Each side of a mower's cutting chamber needs a wall that stops stones thrown at up to 96 m/s and guides the clippings to the rear. Measure from the spindle's axis. The blades can reach 402 mm when they swing, and the spindle may stand up to 10.5 mm further back. The deck plate's underside is 144 mm above the blades' lower face. A 12 mm flap rod crosses 526 mm ahead, 12 mm below that underside. At the rear, a guard bar with an inside radius of 415 mm reaches round to 49 degrees from straight back and must be carried by the wall. The chassis begins 434 mm to the side. We build 800 walls a year, left and right.

The wall follows the blades: straight along the side, then rolled round the spindle to 45 degrees from straight back. It is laser cut from 3 mm S235 and welded under the deck. Whether 3 mm stops a stone is for a throw test to show.

- The outside is at 415 mm, so the guard bar lies against it and overlaps it by 4 degrees. The inside is at 412 mm. With the spindle right back, a swung blade passes the curved end by about 2.5 mm.
- The wall is 150 mm high and ends 6 mm below the blades.
- It runs 539 mm forward, past the flap rod.
- One 12.4 mm hole takes the flap rod, 12 mm from the top edge. With a second hole 12 mm from the bottom edge, the same piece could be turned over to serve the other side. But the rod would leave that hole open, its middle 6 mm above the blades' lower face, and a stone smaller than 12 mm could fly out through it.
- So the left wall is the right one's mirror image. Both start as the same laser-cut blank and are rolled opposite ways. That makes two part numbers, 400 of each a year.

CAD program (build123d, mm):

```python
"""Deck wall. One side of the cutting chamber, drawn as the right one; the left one is its mirror image.

The spindle's axis is at x = 38 and the rear is towards +x. z = 0 is half way up the wall; CUT_Z, DECK_Z, WALL_Z and the rod's height count from the ground.
"""

import math
from build123d import *

SUB = Mode.SUBTRACT


def polar(r, degrees, centre=(0, 0)):
    return centre[0] + r * math.cos(math.radians(degrees)), centre[1] + r * math.sin(math.radians(degrees))


CUT_Z = 100
DECK_Z = 248
DECK_T = 4
DECK_R = 415
DECK_FRONT_X = -505
WALL_T = 3
WALL_Z = CUT_Z - 6
OUTLET_ANGLE = 45  # the walls end this far to each side of the rear, where the clippings leave
SPINDLE_X = 38
FLAP_ROD_D = 12
FRONT_ROD = (-488, 232)


def barrel(d, start, end, mode=Mode.ADD, edge=0):
    """A cylinder from start to end."""
    way = Vector(end) - Vector(start)
    solid = Solid.make_cylinder(d / 2, way.length, Plane(start, z_dir=way))
    add(solid.fillet(edge, solid.edges().filter_by(GeomType.CIRCLE)) if edge else solid, mode=mode)


def across(d, x, z, y, mode=Mode.ADD, edge=0):
    """A cylinder along y."""
    barrel(d, (x, y[0], z), (x, y[1], z), mode, edge)


DECK_UNDER = DECK_Z - DECK_T

with BuildPart() as p:
    front, half, centre = DECK_FRONT_X + DECK_T, (DECK_UNDER - WALL_Z) / 2, (SPINDLE_X, 0)
    with BuildSketch():
        with BuildLine():
            for r in (DECK_R, DECK_R - WALL_T):
                Line((front, r), (SPINDLE_X, r))
                CenterArc(centre, r, OUTLET_ANGLE, 90 - OUTLET_ANGLE)
            Line((front, DECK_R), (front, DECK_R - WALL_T))
            Line(polar(DECK_R, OUTLET_ANGLE, centre), polar(DECK_R - WALL_T, OUTLET_ANGLE, centre))
        make_face()
    extrude(amount=half, both=True)
    # The rod fills this hole; a mirrored one below would stay open to stones
    across(FLAP_ROD_D + 0.4, FRONT_ROD[0], half - DECK_UNDER + FRONT_ROD[1], (0, DECK_R), SUB)

result = p.part
```
